- Closes one side of a robot's forearm. Left and right should take the same part, so 600 are needed a year.
- Under the left one a toothed belt runs; under the right one a cable cassette lies. They stand up to 15.5 mm above the forearm's face.
- Datum: the wrist axis. On the left a round cap, 80 mm across, lies there, and its screw heads reach 5.5 mm above the face.
- The forearm's face has a round end about the datum, 89 mm high. It widens to 91 mm at 230 mm behind, and tapers to a tail some 300 mm behind.
- M4 threads, 7 mm deep: 40, 135 and 230 mm behind the datum at ±38 mm, and one on the centre line at 293 mm.
- A soft foam gasket, 1.5 mm thick, must be squeezed by about a third everywhere.
- Hot spatter lands on it; IP54.

Spatter rules out a thin plastic shell, and 600 a year suits an A356 sand casting. It is a dish 20 mm high with 4 mm walls and a large outer rounding. The roof's inside lies 17 mm above the forearm's face, 2 mm over the belt drive and 1.5 mm over the cassette. The screw pattern is symmetrical, so the same casting turned over fits the other side.

Seven lands, 7 mm across and 1 mm high, stand on the forearm. They fix the gap at 1 mm, which squeezes the foam by a third however hard the screws are tightened. Lands and rim are milled in one clamping, as a sand casting alone would not hold that gap.

As cast, the nose would clear the round cap by only half a millimetre, so its inside is milled to 83 mm across and 6 mm deep. That gives 1.5 mm round the cap and leaves nearly 3 mm of wall.

Each screw has a boss with a deep counterbore. Only 6 mm of metal lies under the head, land included, so short M4 screws do and their heads are sunk.

CAD program (FreeCAD, mm):

```python
"""Side cover, as it lies on the left. The wrist axis is at x = 660, z = 0, and the tail points toward x = 0; the rim lies on y = 0, and the roof toward +y."""

import math
import FreeCAD as App
import Part
from FreeCAD import Vector


def polar(radius, angle, u=0, v=0):
    return u + radius * math.cos(math.radians(angle)), v + radius * math.sin(math.radians(angle))


def inset(outline, by):
    return [(u, v, r - by) for u, v, r in outline]


FOREARM_L = 660
CLEAR = {3: 3.4, 4: 4.5, 5: 5.5, 6: 6.6, 8: 9, 10: 11, 12: 13.5, 14: 15.5, 16: 18}
FOREARM = [(378, -12, 20), (430, -1, 46), (FOREARM_L, 0, 46), (430, 1, 46), (378, 12, 20)]
COVER_H, COVER_WALL, COVER_EDGE, COVER_BOSS_R, COVER_GRIP = 20, 4, 15, 6, 5
COVER_LAND_D = 7
COVER_GAP = 1
COVER_SPOTS = [(367, 0), (430, 38), (525, 38), (620, 38), (620, -38), (525, -38), (430, -38)]
COVER = inset(FOREARM, 1.4)  # FOREARM is the outline at mid-width; draft makes the face this much smaller all round
COVER_RELIEF = (83, 6)  # milled in the nose, round the input cap and its screw heads
UP = Vector(0, 1, 0)
DOWN = Vector(0, -1, 0)


def sketch(outline, y):
    """The wire of an outline at height y: arcs on its circles, and tangents between them."""
    normals = []
    for (u0, v0, r0), (u1, v1, r1) in zip(outline, outline[1:] + outline[:1]):
        normals.append(math.degrees(math.atan2(v1 - v0, u1 - u0) - math.acos((r0 - r1) / math.hypot(u1 - u0, v1 - v0))))

    def point(radius, angle, u, v):
        x, z = polar(radius, angle, u, v)
        return Vector(x, y, z)

    edges = []
    for k, (u, v, r) in enumerate(outline):
        come, go, (u1, v1, r1) = normals[k - 1], normals[k], outline[(k + 1) % len(outline)]
        turn = (go - come) % 360
        edges.append(Part.Arc(point(r, come, u, v), point(r, come + turn / 2, u, v), point(r, go, u, v)).toShape())
        edges.append(Part.LineSegment(point(r, go, u, v), point(r1, go, u1, v1)).toShape())
    return Part.Wire(edges)


def prism(outline, height, draft, edge):
    """An outline drawn out from the rim, with draft and a rounded far edge."""
    far = inset(outline, height * math.tan(math.radians(draft)))
    body = Part.makeLoft([sketch(outline, 0), sketch(far, height)], True, True)
    return body.makeFillet(edge, [e for e in body.Edges if e.CenterOfMass.y > height - 0.01])


def dished(outside, inside, spots, boss_r, height):
    """A cover as cast: the outside less the inside, with a boss for each screw."""
    far_r = boss_r + height * math.tan(math.radians(2))
    bosses = [Part.makeCone(boss_r, far_r, height, Vector(u, 0, v), UP) for u, v in spots]
    return outside.cut(inside.cut(bosses))


def cover_form(wall):
    return prism(inset(COVER, wall), COVER_H - wall, 3, COVER_EDGE - wall)


def side_cover_body():
    return dished(cover_form(0), cover_form(COVER_WALL), COVER_SPOTS, COVER_BOSS_R, COVER_H)


cover = side_cover_body()
lands = [Part.makeCylinder(COVER_LAND_D / 2, COVER_GAP, Vector(u, 0, v), DOWN) for u, v in COVER_SPOTS]
cover = cover.multiFuse(lands).removeSplitter()
cover = cover.cut(Part.makeCylinder(COVER_RELIEF[0] / 2, COVER_RELIEF[1], Vector(FOREARM_L, 0, 0), UP))
for u, v in COVER_SPOTS:
    top = Vector(u, COVER_H, v)
    cover = cover.cut(Part.makeCylinder(CLEAR[4] / 2, COVER_H + COVER_GAP, top, DOWN))
    cover = cover.cut(Part.makeCylinder(8 / 2, COVER_H - COVER_GRIP, top, DOWN))

result = cover.removeSplitter()
Part.show(result)
```
